Job: press nuts, cheese or chocolate onto a grater's toothed drum while keeping the hand away from it. The part is loose, lifted out for each filling and washed up. Heights are above the drum's axis, which runs along the chute's long side.

- Chute: 64.4 x 44.4 mm inside with 1.2 mm corner radii, 66 x 46 mm outside, top edge at 76 mm.
- At its foot the chute meets a 64 x 44 mm opening with 2 mm corners, in a barrel of 38 mm outside radius.
- The teeth sweep a 36.1 mm radius, plus 0.2 mm of bearing play. The pusher must never touch them, yet leave as little food as it can.
- A hand presses with 50 N, and leans with 150 N at worst.
- It must not jam when pushed off centre.
- Safe with food; 50,000 a year.

It must stop by itself just above the teeth and slide without jamming. Injection-moulded PP is safe with food, light and cheap at this volume.

A 69 x 49 mm rim, 3 mm thick, lands on the chute's edge and sets the depth. The plug's face is hollowed to a 37.6 mm radius about the drum's axis, so it stops 1.5 mm above the teeth everywhere. That last 1.5 mm of food stays ungrated.

The plug is 63.6 x 43.6 mm under the rim, which leaves 0.4 mm a side. One degree of draft lets it out of the mould and widens the gap toward the opening below. Its long sides reach about 44 mm down the chute, as long as the plug is wide, which keeps it from tilting and wedging. The 5 mm corner radii clear those of chute and opening. It is cored from above to 2 mm walls, so it cools evenly.

The part in CadQuery (millimetres):

```python
"""Pusher."""

import cadquery as cq

HOPPER_TOP = 76
RIM_L, RIM_W, RIM_T = 69, 49, 3
PLUG_L, PLUG_W, PLUG_R, PLUG_WALL, PLUG_DRAFT = 63.6, 43.6, 5, 2, 1
PLUG_FACE_R = 37.6  # stops 1.5 above the teeth


def drafted_block(length, width, radius, top):
    """Rounded block that narrows downwards from its top."""
    profile = cq.Sketch().rect(length, width).vertices().fillet(radius)
    return (
        cq.Workplane("XY", origin=(0, 0, top))
        .workplane(invert=True)
        .placeSketch(profile)
        .extrude(50, taper=PLUG_DRAFT)
    )


def face_cylinder(radius):
    """Cylinder along X that shapes the underside."""
    return cq.Workplane("YZ").circle(radius).extrude(PLUG_L, both=True)


rim = (
    cq.Workplane("XY", origin=(0, 0, HOPPER_TOP))
    .rect(RIM_L, RIM_W)
    .extrude(RIM_T)
    .edges("|Z")
    .fillet(3.5)
    .faces("|Z")
    .edges()
    .fillet(1.3)
)

plug = drafted_block(PLUG_L, PLUG_W, PLUG_R, HOPPER_TOP).cut(face_cylinder(PLUG_FACE_R))

hollow = (
    drafted_block(
        PLUG_L - 2 * PLUG_WALL,
        PLUG_W - 2 * PLUG_WALL,
        PLUG_R - PLUG_WALL,
        HOPPER_TOP + RIM_T,
    )
    .cut(face_cylinder(PLUG_FACE_R + PLUG_WALL))
    .faces("%CYLINDER")
    .edges()
    .fillet(1)
)

pusher = rim.union(plug).cut(hollow)

# round the mouth of the hollow
mouth = cq.selectors.BoxSelector(
    (-PLUG_L / 2 + 1, -PLUG_W / 2 + 1, HOPPER_TOP + RIM_T - 1),
    (PLUG_L / 2 - 1, PLUG_W / 2 - 1, HOPPER_TOP + RIM_T + 1),
    boundingbox=True,
)
result = pusher.faces(">Z").edges(mouth).fillet(0.8)
```
